- Clamps a hollow threaded stud in the skin of a soft robot arm, tightened by fingers alone.
- Stud: right-hand thread, 7 mm outside, 5.6 mm at the root, pitch 1.75 mm.
- Skin: silicone, 1 mm thick, with a 6.4 mm hole. Behind it lies the stud's foot, 14 mm across.
- Room: a motor holder 15 mm across slides over the same stud. Its mouth stops 5.6 mm above the foot, so 4.6 mm is free above the skin.
- Load: the squeeze of the skin, and the weight of a motor unit of about 15 g that stands out sideways. The motor's torque doesn't reach the nut.
- Dusty halls indoors; seldom undone.
- Six in each arm, 12 a year.

The motor holder leaves a gap 4.6 mm high, so the nut is 4 mm high and 12.5 mm across, inside the holder's 15 mm. Six shallow flutes, 0.6 mm deep with rounded edges, give grip. About 1.9 mm of wall remains between a flute and the thread.

It is printed in resin, lying flat. The thread has 0.15 to 0.2 mm of radial clearance to the stud, so it runs freely as printed. Both mouths are countersunk to 7 mm. That starts the thread easily, and the nut can go on either way up.

The flat face presses the silicone against the stud's foot. Silicone keeps little preload, so the nut is only run down until the skin is slightly squeezed. The light motor unit asks no more.

The part in FreeCAD (millimetres):

```python
"""Hand nut."""

import math
import FreeCAD as App
import Part
from FreeCAD import Vector

PORT_D = 7
PORT_ROOT = 5.5
PORT_PITCH = 1.75
PORT_PLAY = 0.2
HAND_NUT_D, HAND_NUT_H, LOBES, FLUTE_D, FLUTE_DEPTH = 12.5, 4, 6, 4, 0.6

ORIGIN, Z_AXIS = Vector(0, 0, 0), Vector(0, 0, 1)


def polar(radius, angle):
    return Vector(radius * math.cos(angle), radius * math.sin(angle), 0)


def lobed_outline(d, flute, rounding):
    """Face of a disc with flutes around its rim and rounded corners between them."""
    flute_r = FLUTE_D / 2
    distance = (d + FLUTE_D) / 2 - flute
    reach = d / 2 - rounding
    angle = math.acos((reach ** 2 + distance ** 2 - (flute_r + rounding) ** 2) / (2 * reach * distance))
    flute_centre = Vector(distance, 0, 0)
    centre = polar(reach, angle)
    rim = polar(d / 2, angle)
    inner = flute_centre + (centre - flute_centre) * (flute_r / (flute_r + rounding))
    bisector = (rim - centre) + (inner - centre)
    middle = centre + bisector * (rounding / bisector.Length)

    def opposite(p):
        return Vector(p.x, -p.y, 0)

    step = 2 * math.pi / LOBES
    edges = [
        Part.Arc(opposite(rim), opposite(middle), opposite(inner)).toShape(),
        Part.Arc(opposite(inner), Vector(distance - flute_r, 0, 0), inner).toShape(),
        Part.Arc(inner, middle, rim).toShape(),
        Part.Arc(rim, polar(d / 2, step / 2), polar(d / 2, step - angle)).toShape(),
    ]
    return Part.Face(Part.Wire([e.rotated(ORIGIN, Z_AXIS, k * 360 / LOBES) for k in range(LOBES) for e in edges]))


def helix_turns(radii, widths, start, turns):
    """Turns of the groove for the nut's right-hand thread: a trapezium between two radii, with its width at each."""
    section = Part.makePolygon([
        Vector(radii[0], 0, -widths[0] / 2),
        Vector(radii[1], 0, -widths[1] / 2),
        Vector(radii[1], 0, widths[1] / 2),
        Vector(radii[0], 0, widths[0] / 2),
        Vector(radii[0], 0, -widths[0] / 2),
    ])
    helix = Part.Wire(Part.makeHelix(PORT_PITCH, PORT_PITCH, radii[0]).Edges)
    turn = helix.makePipeShell([section], True, True)
    return [turn.translated(Vector(0, 0, start + k * PORT_PITCH)) for k in range(turns)]


def make_hand_nut(d=HAND_NUT_D, height=HAND_NUT_H, flute=FLUTE_DEPTH):
    nut = lobed_outline(d, flute, 1).extrude(Vector(0, 0, height))

    # Bore with a 90 degree countersink at each end
    bore_r, sink_r = PORT_ROOT / 2 + PORT_PLAY, PORT_D / 2
    sink = sink_r - bore_r
    profile = Part.makePolygon([
        Vector(0, 0, 0),
        Vector(sink_r, 0, 0),
        Vector(bore_r, 0, sink),
        Vector(bore_r, 0, height - sink),
        Vector(sink_r, 0, height),
        Vector(0, 0, height),
        Vector(0, 0, 0),
    ])
    bore = Part.Face(profile).revolve(ORIGIN, Z_AXIS, 360)
    # Turned so that the seams of the countersinks fall in the thread groove
    nut = nut.cut(bore.rotated(ORIGIN, Z_AXIS, 50))

    for groove in helix_turns((PORT_ROOT / 2 + PORT_PLAY / 2, PORT_D / 2 + PORT_PLAY), (0.87 * PORT_PITCH, 0.27 * PORT_PITCH), -PORT_PITCH, math.ceil(height / PORT_PITCH) + 1):
        nut = nut.cut(groove)
    return nut


result = make_hand_nut()
Part.show(result)
```
